Four like parts a year hold a chair's platform above a round foot plate, in the middle of an anechoic room. Sound has to pass between them.

- The plates' facing sides are 223 mm apart and must end up parallel.
- Both plates are 15 mm thick, with four 9 mm holes on an 85 mm radius, at 90° to each other. M8 × 30 screws come through them from outside.
- Worst load: a person of 1,200 N on the corner of a footboard that hangs from the platform. That pushes on one rod with up to 3.2 kN and pulls on the opposite one with up to 2.6 kN.
- A push of 400 N on the backrest adds about 100 N sideways to each rod.

Slim round rods scatter little sound, so I use bright bar of 20 mm. Only the ends need work: they are faced to 223 mm, which keeps the plates parallel, and tapped M8.

A screw of 30 mm through a 15 mm plate leaves 15 mm of thread in the rod, nearly two diameters, which suits aluminium. The thread is 23 mm deep, so the screw never bottoms.

At the tapped end about 264 mm² is left round the hole, and 3.2 kN gives 12 MPa. The sideways push bends a rod with 100 N × 112 mm = 11 N m, or 15 MPa. The pull of 2.6 kN puts about 70 MPa on the M8 screw. 6061-T6 carries this easily and keeps the stand light.

The part in FreeCAD (millimetres):

```python
"""Stand rod."""

from math import radians, tan

import FreeCAD as App
import Part
from FreeCAD import Vector

STAND_Z = 632
STAND_T = 15
ROD_D = 20
PLATFORM_Z = 870
ROD_L = PLATFORM_Z - STAND_Z - STAND_T
ROD_TAP, ROD_DRILL = 23, 28
CORE = {3: 2.5, 4: 3.3, 5: 4.2, 6: 5, 8: 6.8, 10: 8.5, 12: 10.2}


def tapped(size, thread, depth):
    """A blind tapped hole along -z."""
    r = CORE[size] / 2
    tip = r / tan(radians(59))
    hole = Part.makeCylinder(size / 2, thread + 1, Vector(0, 0, -thread))
    drill = Part.makeCylinder(r, depth, Vector(0, 0, -depth))
    point = Part.makeCone(0, r, tip, Vector(0, 0, -depth - tip))
    return hole.multiFuse([drill, point]).removeSplitter()


length = ROD_L

rod = Part.makeCylinder(ROD_D / 2, length)
rod = rod.makeChamfer(0.5, [e for e in rod.Edges if isinstance(e.Curve, Part.Circle)])

hole = tapped(8, ROD_TAP, ROD_DRILL)
rod = rod.cut(hole.translated(Vector(0, 0, length)))
rod = rod.cut(hole.rotated(Vector(0, 0, 0), Vector(1, 0, 0), 180))

result = rod
Part.show(result)
```
